- Joins two wooden wheels of a toy lorry into one rolling set.
- All distances are from the truck's centre plane, the same on both sides.
- It turns in two plastic bushes, 6 mm bore, with outer faces at 10 mm.
- The wheels' inner faces must end up at 11 mm, to leave 1 mm of side play, and bench staff have no means of adjusting them.
- Each wheel has a blind socket, 5.4 mm in diameter and 14 mm deep.
- One wheel has to go on after the axle is through the bushes.
- Worst load: 200 N upwards at 29.5 mm, on one wheel.
- Each wheel must stay on under a 67 N pull and a 0.45 N m twist.
- Used indoors, sometimes damp; 10,000 a year.

Length does the adjusting here. At 50 mm, twice 11 + 14, the axle bottoms in both sockets just as the wheels reach their places.

The diameter is 5.5 mm, in drawn C10C steel wire. The worst load bends it at the bush face: 200 × 19.5 / 16.3 mm³ = 239 MPa, against a yield of about 380 MPa. It leaves 0.5 mm of slack in the bushes.

The plain wire is only 0.1 mm over the socket, so a cross knurl is rolled over 11 mm at each end of this blank, raised to about 5.8 mm. That bites into the wood, yet still passes the 6 mm bushes. A 67 N pull is then 0.35 MPa on the knurled surface.

The wire is cut off and pointed in a header, which forms the 0.6 mm chamfers that lead it into the sockets. Zinc plating keeps off rust.

The part in FreeCAD (millimetres):

```python
"""Axle."""

import FreeCAD as App
import Part
from FreeCAD import Vector

WHEEL_SOCKET_DEPTH = 14  # the axle bottoms in it, which sets the side play
AXLE_D, AXLE_CHAMFER = 5.5, 0.6  # drawn steel wire, slack enough in the bushes for its knurls to pass
BUSH_FLANGE_T = 1
SIDE_PLAY = 1  # at each wheel
CHASSIS_T = 18
WHEEL_Y = CHASSIS_T / 2 + BUSH_FLANGE_T + SIDE_PLAY
AXLE_L = 2 * (WHEEL_Y + WHEEL_SOCKET_DEPTH)

half = Part.makeCylinder(AXLE_D / 2, AXLE_L / 2)
end_edges = [e for e in half.Edges if e.CenterOfMass.z > AXLE_L / 2 - 0.01]
half = half.makeChamfer(AXLE_CHAMFER, end_edges)
axle = half.fuse(half.mirror(Vector(0, 0, 0), Vector(0, 0, 1)))

result = axle
Part.show(result)
```
